- Dry housing for the gear motor of an underwater gripper, 300 m deep (3.0 MPa outside).
- Front, the datum: a spigot 37.9 mm across and 22 long, its first 6 mm stepped up to 38.9, with a 2 mm O-ring.
- Rear: a cap with a like spigot, 14 long.
- Both have three M3 threads at 120°, 4.5 mm from their shoulders, for radial screws.
- Inside: a motor mount 36.4 mm across; the motor ends 126 mm behind the front shoulder, and its leads need 15 mm more.
- Outside: a plastic clamp with a 45 mm seat grips from 1 to 41 mm ahead of the rear end, over the rear screws.
- The jaws carry 30 N, 154 mm ahead of the front shoulder.
- One per vehicle, 40 a year.

The length adds up from the contents: 126 mm to the motor's end, 15 mm for leads and 14 mm of cap make 155 mm. The clamp sets the outside at 45 mm.

I start from drawn 6061 tube and bore only the ends. The middle stays at 37 mm, just clear of the motor mount. The seal bores are 38 mm, each with a wider entry of 39 mm, so the O-ring passes the screw holes untouched and meets a gentle ramp.

At that entry the wall is 3 mm. It lies outside the O-ring, so the sea presses on both its faces. The thinnest wall that bears the pressure is 3.5 mm, at the seal bores: 3.0 × 45/(2 × 3.5) = 19 MPa, so strength is no problem. The countersinks need the entry's 3 mm: they leave about 1 mm of straight hole under each M3 head. The heads lie 0.3 mm below the surface, so the clamp closes over the rear ones. Hard anodising protects the seal bores.

The model, in FreeCAD:

```python
"""Motor tube, along z, front up: its front end, which meets the front shoulder, is at z = -97, its rear end at z = -252."""

import math
import FreeCAD as App
import Part
from FreeCAD import Vector

GRIP_TUBE_D = 45
GRIP_TUBE_Z = (-252, -97)
RADIAL_INSET = 4.5
CLEAR = {3: 3.4, 4: 4.5, 5: 5.5, 6: 6.6, 8: 9}
STEP = 0.5
SUNK_HEAD, SUNK = {3: (6.72, 1.86), 4: (8.96, 2.48)}, 0.3


def polar(r, angle, z=0):
    return Vector(r * math.cos(math.radians(angle)), r * math.sin(math.radians(angle)), z)


def sunk(size, depth, r, angle, z):
    """The head lies SUNK under a round surface."""
    over = 1  # the cutters start this far outside the surface
    spot, along = polar(r + over, angle, z), polar(-1, angle)
    head = SUNK_HEAD[size][0] / 2 + SUNK + over
    return [Part.makeCylinder(CLEAR[size] / 2, depth + over, spot, along),
            Part.makeCone(head, 0, head, spot, along)]


def bar(r, z0, z1, c=0.5):
    """The outside of a plain length with both edges chamfered."""
    return [(r - c, z0), (r, z0 + c), (r, z1 - c), (r - c, z1)]


def mouth(r, z, way, step=STEP, length=7.1):
    """A seal bore's wider start, so that the O-ring passes the screw holes untouched and meets a 15 degree ramp."""
    return [(r + step + 0.3, z), (r + step, z + way * 0.3), (r + step, z + way * length), (r, z + way * (length + 3.7 * step))][::way]


STRUT_ANGLES = (0, 120, 240)
TUBE_BACK, TUBE_FRONT = GRIP_TUBE_Z
GRIP_SCREW_Z = (TUBE_BACK + RADIAL_INSET, TUBE_FRONT - RADIAL_INSET)

outside = bar(GRIP_TUBE_D / 2, *GRIP_TUBE_Z)
inside = [*mouth(19, TUBE_BACK, 1), (19, TUBE_BACK + 15), (18.5, TUBE_BACK + 16),
          (18.5, TUBE_FRONT - 24), (19, TUBE_FRONT - 23), *mouth(19, TUBE_FRONT, -1)]
ring = [*outside, *inside[::-1], outside[0]]
section = Part.Face(Part.makePolygon([Vector(r, 0, z) for r, z in ring]))
tube = section.revolve(Vector(0, 0, 0), Vector(0, 0, 1), 360)

for z in GRIP_SCREW_Z:
    for angle in STRUT_ANGLES:
        for cutter in sunk(3, 4.5, GRIP_TUBE_D / 2, angle, z):
            tube = tube.cut(cutter)

result = tube
Part.show(result)
```
